An upright pump in a pool-cleaning robot has to lift at least 13 m³/h of filtered pool water through a round throat of 72 mm bore, driven by an 80 W motor at 2,800 rpm and 0.27 N m; design its rotor, which turns anticlockwise seen from above. Taking the shaft's shoulder as zero, the 8 mm shaft continues upward as 6 mm for 14 mm, with a flat 2.2 from its axis and an M3 thread in its end; fixed guard vanes end 3 below the shoulder, and the outlet hood begins 24 above it. The water is chlorinated or salty and up to 35 °C, and the yearly number is 60,000.

High flow at little pressure suits an axial rotor. Three blades, 70 across, leave 1 mm to the throat. Their lead grows from 29 at the leading edge to 47 at the trailing one, so they take up the water gently and then speed it up. Without slip the mean lead of 38 moves 38 mm × 46.7 turns a second × 37 cm² = 24 m³/h, which leaves nearly half for losses. The real flow needs a tank test.

Each blade spans 100°, so three leave gaps of 20° seen from above. That lets a plain two-part mould in glass-filled PP open along the axis, with its parting along the blades' middles. Measured along the axis, blades are 2.4 thick in the middle and 1.2 at both edges. Beside the hub, where they are steepest, that is only 1.8 in the middle and 0.8 at the trailing edge, square to their faces.

The 13 mm hub stands on the shoulder. Its flatted bore takes the torque, and an M3 screw sunk in its top holds it down.

CAD program (FreeCAD, mm):

```python
"""Impeller. Its hub stands on z = 0; turning anticlockwise, seen from above, it lifts the water."""

import math
import FreeCAD as App
import Part
from FreeCAD import Vector

FINE = 0.6  # draft of the hub, its flatted bore and the screw's recess
LEAD_IN = 0.6
IMPELLER_R = 35
IMPELLER_H = 20
BLADES = 3
BLADE = [(50, 29, 1.2), (0, 38, 2.4), (-50, 47, 1.2)]  # from the leading edge to the trailing one: degrees, lead a turn, thickness
BLADE_STATIONS = range(BLADE[-1][0], BLADE[0][0] + 1, 20)
SIDES = (-1, 1)


def pegs(d, root, tip):
    """A round post or core pin, d across at the tip and drafted toward the root."""
    wide = d + 2 * abs(tip - root) * math.tan(math.radians(FINE))
    ends = (wide, d) if tip > root else (d, wide)
    return Part.makeCone(ends[0] / 2, ends[1] / 2, abs(tip - root), Vector(0, 0, min(root, tip)))


def lead_in(d, face):
    """The chamfer of a bore's mouth, from that face up into the piece."""
    r = d / 2
    return Part.makeCone(r + LEAD_IN, r - 2 * LEAD_IN, 3 * LEAD_IN, Vector(0, 0, face))


def flatted(d, flat, root, tip):
    """A shaft with a flat at that distance from the axis, narrowing by the draft from root up to tip."""
    narrowing = (tip - root) * math.tan(math.radians(FINE))
    shaft = Part.makeCone(d / 2, d / 2 - narrowing, tip - root, Vector(0, 0, root))
    points = [(flat, root), (d, root), (d, tip), (flat - narrowing, tip), (flat, root)]
    section = Part.Face(Part.makePolygon([Vector(x, -d, z) for x, z in points]))
    return shaft.cut(section.extrude(Vector(0, 2 * d, 0)))


def polar(radius, degrees):
    return (radius * math.cos(math.radians(degrees)), radius * math.sin(math.radians(degrees)))


def through(rows, at):
    """The rows' other columns on the smooth curve through them, where the first column is at."""
    weights = [math.prod((at - b[0]) / (a[0] - b[0]) for b in rows if b is not a) for a in rows]
    return [sum(w * row[k] for w, row in zip(weights, rows)) for k in range(1, len(rows[0]))]


def blade_section(degrees, inner, outer, low, high):
    """A radial section, its heights counted from the blade's cambered middle."""
    middle = IMPELLER_H / 2 - through(BLADE, degrees / 2)[0] * degrees / 360
    corners = [(inner, low), (outer, low), (outer, high), (inner, high), (inner, low)]
    return Part.makePolygon([Vector(*polar(r, degrees), middle + z) for r, z in corners])


def loft(sections):
    """A smooth solid through the sections."""
    return Part.makeLoft(sections, True, False, False, 8)


def blade_sweep(inner, outer, low, high):
    return loft([blade_section(a, inner, outer, low, high) for a in BLADE_STATIONS])


def around(shape):
    """A copy of the shape for each blade."""
    return [shape.rotated(Vector(0, 0, 0), Vector(0, 0, 1), i * 360 / BLADES) for i in range(BLADES)]


blade = loft([blade_section(a, 5, IMPELLER_R, *(side * through(BLADE, a)[1] / 2 for side in SIDES)) for a in BLADE_STATIONS])

# under each blade the hub is drafted downward
relief = blade_sweep(3, 12, -30, 0).cut(pegs(12.4, IMPELLER_H, -1))

impeller = pegs(13, 0, IMPELLER_H)
for piece in around(relief):
    impeller = impeller.cut(piece)
for piece in around(blade):
    impeller = impeller.fuse(piece)
impeller = impeller.removeSplitter()
impeller = impeller.cut(lead_in(6.3, 0))
impeller = impeller.cut(flatted(6.34, 2.37, -1, IMPELLER_H - 6))
impeller = impeller.cut(pegs(7.4, IMPELLER_H + 1, IMPELLER_H - 3.5))
impeller = impeller.cut(Part.makeCylinder(3.4 / 2, 7, Vector(0, 0, IMPELLER_H - 7)))

result = impeller.removeSplitter()
Part.show(result)
```
